Design the hook that grips a busway housing's flange and holds a 14 kg plug overhead. An M6 screw pulls it against a 14 mm cup. The screw runs into a tapped steel bar behind the foot, 16 mm wide and 8 mm thick, whose flat bears on the foot from 4.5 mm inward of the screw to 7.5 mm outward. The bar's mitred nose reaches 12.5 mm inward, where the hook's web must keep it from turning. From the screw's axis and the cup's face, the flange's outer edge is 21 mm inward and its rear face 36 mm deep, and it should be pressed with about 1,200 N some 30 mm from the screw. Slackened, the hook slides 35 mm outward to free the flange, passing a fixed leg that starts 9 mm to one side of the screw and reaches 18.5 mm deep; the leg may be on either hand. The yearly need is 6,000.

At 6,000 a year a progressive die pays, so the clamp is a plain strip, 23 mm wide and 4 mm thick, pierced, notched and bent twice. It is bent soft and hardened afterwards. The bends have an inner radius of 4 mm, so the hook is flat from 21 mm inward, where the flange begins.

At 30 mm from the screw the hook's face is 35.3 mm below the cup's face, 0.7 mm less than the flange needs. The screw therefore springs the hook open by 0.7 mm until the foot lies solid on the cup, and more torque cannot bend it further. The 4 mm strip gives there by about 0.0006 mm per newton, so it presses with 0.7 / 0.0006, about 1,200 N. A 3 mm strip with inner radii of 6 mm would give by 0.0014 mm per newton and press with only 0.7 / 0.0014 = 500 N.

The hook tilts by 2.5 degrees as it opens, so it is bent 2.5 degrees closed and lies flat on the flange under load. A square hook would bear on the flange's edge alone.

Notches on both sides leave a 17 mm waist that clears the leg by 0.5 mm, whichever hand it is on. They run 22 mm deep, past the leg's end. The tip is 38 mm from the screw, so it laps the flange by 17 mm and clears it by 18 mm when slid out.

In the web's waist the stress at full load is 1,200 x 15 / 45.3 = 397 MPa. The part's weak spot is the foot, where the bar's flat ends 4.5 mm from the screw: 1,200 x 25.5 / 45.3 = 675 MPa. C45 is therefore tempered to 42 HRC, for a yield of about 1,150 MPa, and the foot carries 0.59 of that. In a 3 mm strip it would carry 1,200 x 25.5 / 25.5 = 1,200 MPa, which is over the yield.

The web's near face is 13 mm from the screw, 0.5 mm beyond the bar's nose, so it keeps the bar from turning.

The model, in OpenSCAD:

```openscad
// Clamp. The waist passes the fixed leg; the screw draws the hook against the flange until the foot lies on its cup.

$fn = 96;

PLATE = 2.5;
HEAVY = 4;
CLAMP_R = 4;
M6_HOLE = 6.4;
BUSWAY_FLANGE = 35;
GUIDE_X = 265;
CLAMP_X = 253.5;
CLAMP_WEB = 15;  // from the screw
CLAMP_TIP = 38;
CLAMP_PRESS = 30;  // where the hook presses the flange, from the screw
CLAMP_CLOSED = 2.5;  // degrees, which the hook tilts back as it springs open
CLAMP_SLOT_X = GUIDE_X - CLAMP_X;
CLAMP_SLOT_W = 6;
CLAMP_W = 2 * CLAMP_SLOT_X;
CLAMP_HEEL = 29;
CLAMP_GRIP = 0.7;  // the flange springs the hook open by the grip
CLAMP_SLOT_END = 21;
CLAMP_SLOT_DEPTH = 22;
CUP_H = 12;
GUIDE_SEAT = 15.5;
CLAMP_DEPTH = GUIDE_SEAT + BUSWAY_FLANGE - CLAMP_GRIP + HEAVY - PLATE - CUP_H;
eps = 0.01;

function arc(centre, r, from, to, steps = $fn / 4) =
    [for (i = [0 : steps]) let (a = from + (to - from) * i / steps) centre + r * [cos(a), sin(a)]];

// The section of a strip that is bent down from the foot to the web and out again to the hook.
// The hook is bent closed by an angle, and its face keeps its depth where it presses.
module bent(heel, web, tip, foot, hook, thickness, radius, press, closed) {
    setback = radius + thickness / 2;
    face = hook + thickness / 2;
    upper = [web + setback, foot - setback];
    lower = [web - setback, face + radius / cos(closed) - (web - setback - press) * tan(closed)];
    corner = [tip, face + (press - tip) * tan(closed)];
    polygon(concat(
        [[heel, foot + thickness / 2]],
        arc(upper, radius + thickness, 90, 180),
        arc(lower, radius, 0, -90 - closed),
        [corner, corner - thickness * [sin(closed), cos(closed)]],
        arc(lower, radius + thickness, -90 - closed, 0),
        arc(upper, radius, 180, 90),
        [[heel, foot - thickness / 2]]
    ));
}

module clamp() {
    foot = -HEAVY / 2;
    hook = HEAVY / 2 - CLAMP_DEPTH;
    difference() {
        rotate([90, 0, 90])
            linear_extrude(CLAMP_W, center = true)
                bent(CLAMP_HEEL, -CLAMP_WEB, -CLAMP_TIP, foot, hook, HEAVY, CLAMP_R, -CLAMP_PRESS, CLAMP_CLOSED);
        for (x = [CLAMP_SLOT_X, -CLAMP_SLOT_X])
            translate([x - CLAMP_SLOT_W / 2, -CLAMP_SLOT_END, -CLAMP_SLOT_DEPTH])
                cube([CLAMP_SLOT_W, 2 * CLAMP_SLOT_END, CLAMP_SLOT_DEPTH + eps]);
        translate([0, 0, -HEAVY - eps])
            cylinder(h = HEAVY + 2 * eps, r = M6_HOLE / 2);
    }
}

clamp();
```
